- Hinge eye that joins a door closer's forearm to the pivot at its elbow.
- Datum: the pivot's axis.
- Pivot: a steel bush, Ø12, greased, with 16.6 mm free between its flange and a washer. The eye swings on it at every door movement.
- Forearm: ends in a flat steel tongue, 4 mm thick and 19.3 mm wide, which starts 9.5 mm from the axis and stays flat to 22.5 mm, where it begins to swell into a Ø13 tube. Its faces are parallel to the pivot.
- A 4 mm rivet passes through tongue and eye, square to the tongue, 16 mm from the axis. The forearm must tilt 3° either way on it.
- Load: 800 N, push or pull, along the forearm.
- Life 500,000 door cycles; −15 to 40 °C.
- Make 100,000 a year.

One strip of DC01 steel, 2 mm thick and 16 mm wide, does the whole job. It is pierced, wrapped round the pivot, tumbled and painted.

The wrap is 12.3 mm inside, a running fit on the bush, and 16 mm of width leaves 0.6 mm of end play. The pressure on the pivot is 800 / (12 × 16) = 4 MPa, which grease can live with.

From the wrap the strip closes in and bends back into two parallel legs, 4.3 mm apart. The 0.3 mm of play on the tongue lets the forearm tilt. The bends have a 2 mm inside radius and end 8.4 mm from the axis, before the tongue begins.

The rivet holes are 4.2 mm and start 5.5 mm beyond the bends, so bending doesn't pull them oval. Both legs share the load: 800 / (2 × 2 × 4) = 50 MPa at the rivet. They end at 22 mm, with corners rounded to 4 mm.

The part in CadQuery (millimetres):

```python
"""Elbow eye."""

from math import acos, atan2, cos, degrees, hypot, radians, sin
import cadquery as cq

TUBE_WALL = 2
RIVET_AT = 16
RIVET_HOLE = 4.2
EYE_T, EYE_FLAT = 2, 2.2  # the thickest strip that wraps on the multi-slide
EYE_BEND_R, EYE_LEG = 2, 22
EYE_W, EYE_PLAY, EYE_CORNER = 16, 0.3, 4
BUSH_D = 12
ELBOW_GAP = 2 * TUBE_WALL + EYE_PLAY


def eye_angle(pivot, gap):
    """The angle at which an eye's strip leaves the pivot for its legs."""
    reach = (pivot + EYE_PLAY) / 2 + EYE_T + EYE_BEND_R
    return degrees(acos((gap / 2 + EYE_T + EYE_BEND_R) / hypot(reach, EYE_FLAT)) - atan2(EYE_FLAT, reach))


def on_arc(centre, radius, angle):
    """The point on an arc at an angle clockwise from +Y."""
    a = radians(angle)
    return centre[0] + radius * sin(a), centre[1] + radius * cos(a)


pivot = BUSH_D
gap = ELBOW_GAP

r, angle = (pivot + EYE_PLAY) / 2, eye_angle(pivot, gap)
r_out = r + EYE_T
bend_r_out = EYE_BEND_R + EYE_T
leg_in, leg_out = gap / 2, gap / 2 + EYE_T
centre = (0, 0)
bend_x = (r_out + EYE_BEND_R) * sin(radians(angle)) + EYE_FLAT * cos(radians(angle))
upper = (bend_x, leg_out + EYE_BEND_R)
lower = (bend_x, -leg_out - EYE_BEND_R)

eye = (
    cq.Workplane("XY", origin=(0, 0, -EYE_W / 2))
    # outside of the strip, from the upper leg to the lower one
    .moveTo(EYE_LEG, leg_out)
    .lineTo(bend_x, leg_out)
    .threePointArc(on_arc(upper, EYE_BEND_R, 180 + angle / 2), on_arc(upper, EYE_BEND_R, 180 + angle))
    .lineTo(*on_arc(centre, r_out, angle))
    .threePointArc((-r_out, 0), on_arc(centre, r_out, 180 - angle))
    .lineTo(*on_arc(lower, EYE_BEND_R, -angle))
    .threePointArc(on_arc(lower, EYE_BEND_R, -angle / 2), (bend_x, -leg_out))
    .lineTo(EYE_LEG, -leg_out)
    # inside of the strip, back to the upper leg
    .lineTo(EYE_LEG, -leg_in)
    .lineTo(bend_x, -leg_in)
    .threePointArc(on_arc(lower, bend_r_out, -angle / 2), on_arc(lower, bend_r_out, -angle))
    .lineTo(*on_arc(centre, r, 180 - angle))
    .threePointArc((-r, 0), on_arc(centre, r, angle))
    .lineTo(*on_arc(upper, bend_r_out, 180 + angle))
    .threePointArc(on_arc(upper, bend_r_out, 180 + angle / 2), (bend_x, leg_in))
    .lineTo(EYE_LEG, leg_in)
    .close()
    .extrude(EYE_W)
    .edges("|Y")
    .edges(">X")
    .fillet(EYE_CORNER)
)

rivet_hole = (
    cq.Workplane("XZ", origin=(RIVET_AT, EYE_W / 2, 0))
    .circle(RIVET_HOLE / 2)
    .extrude(EYE_W)
)

result = eye.cut(rivet_hole)
```
